Drivers coming up behind a small road-measuring rover at dusk must see it in their headlights, and this part gives the right-hand one of its two bright marks, with at least 10 cm² of reflecting area. It lies on a flat facet of the rover's nylon shell that leans forward by 19° and is swept by 18.5°, so that it faces about 26° away from straight behind; measured from the facet's inner lower corner, the lower edge is level and 51 mm long, both side edges rise at 84° to it, and the surface is free for 70 mm upward. A removable panel begins at the inner edge and the shell turns a corner at the outer one; sun, rain and wiping are the only loads, and 20 are needed a year.

Because the facet looks 26° away from the driver, a plain mirror surface would throw the headlights aside. Prismatic film sends light back toward its source, so I use PET film of that kind, 0.5 mm thick. A laser cuts the outline from sheet without a die.

The lower edge follows the facet's own lower edge. Both ends stop 0.3 mm short of the facet's sides, so the film neither overlaps the removable panel nor bends round the corner, where it would start to peel.

The strip is 27 mm high at the inner end and 23 mm at the outer. Over a width of 50 mm that gives 25 × 50 = 12.5 cm², a quarter more than asked.

The model, in build123d:

```python
"""Right strip."""

from math import radians, tan
from build123d import *

ROOF_Z, SHOULDER_Z, KNEE_Z, SKIRT_Z = 170, 127, 58.5, 14
SIDE_X = 93.5
CENTRE_X = 45
APRON_Y = -77
LEAN = 19
SWEEP = 18.5
STRIP_T, STRIP_INNER, STRIP_OUTER, STRIP_MARGIN = 0.5, 27, 23, 0.3  # reflective film: thickness, heights, edge


def rear_point(x, z):
    """The point of the shell's rear faces at that x and z."""
    return Vector(x, APRON_Y + max(z - KNEE_Z, 0) * tan(radians(LEAN)) + max(abs(x) - CENTRE_X, 0) * tan(radians(SWEEP)), z)


def facet(a, b, c):
    """The plane through three corners, looking out of the shell."""
    a, b, c = Vector(a), Vector(b), Vector(c)
    normal = (b - a).cross(c - a)
    return Plane(a, x_dir=b - a, z_dir=normal if normal.dot(a - Vector(0, 0, SHOULDER_Z)) > 0 else -normal)


def rear_facets():
    spans = [(-SIDE_X, -CENTRE_X), (-CENTRE_X, CENTRE_X), (CENTRE_X, SIDE_X)]
    return [facet(rear_point(a, KNEE_Z), rear_point(b, KNEE_Z), rear_point(a, z)) for z in (SKIRT_Z, ROOF_Z) for a, b in spans]


plane = rear_facets()[5]
rise = (rear_point(CENTRE_X, ROOF_Z) - rear_point(CENTRE_X, KNEE_Z)).normalized()
inner, outer = rear_point(CENTRE_X + STRIP_MARGIN, KNEE_Z), rear_point(SIDE_X - STRIP_MARGIN, KNEE_Z)
corners = [plane.to_local_coords(p) for p in (inner, outer, outer + rise * STRIP_OUTER, inner + rise * STRIP_INNER)]
with BuildPart() as strip:
    with BuildSketch():
        Polygon(*[(p.X, p.Y) for p in corners], align=None)
    extrude(amount=STRIP_T)

result = strip.part
```
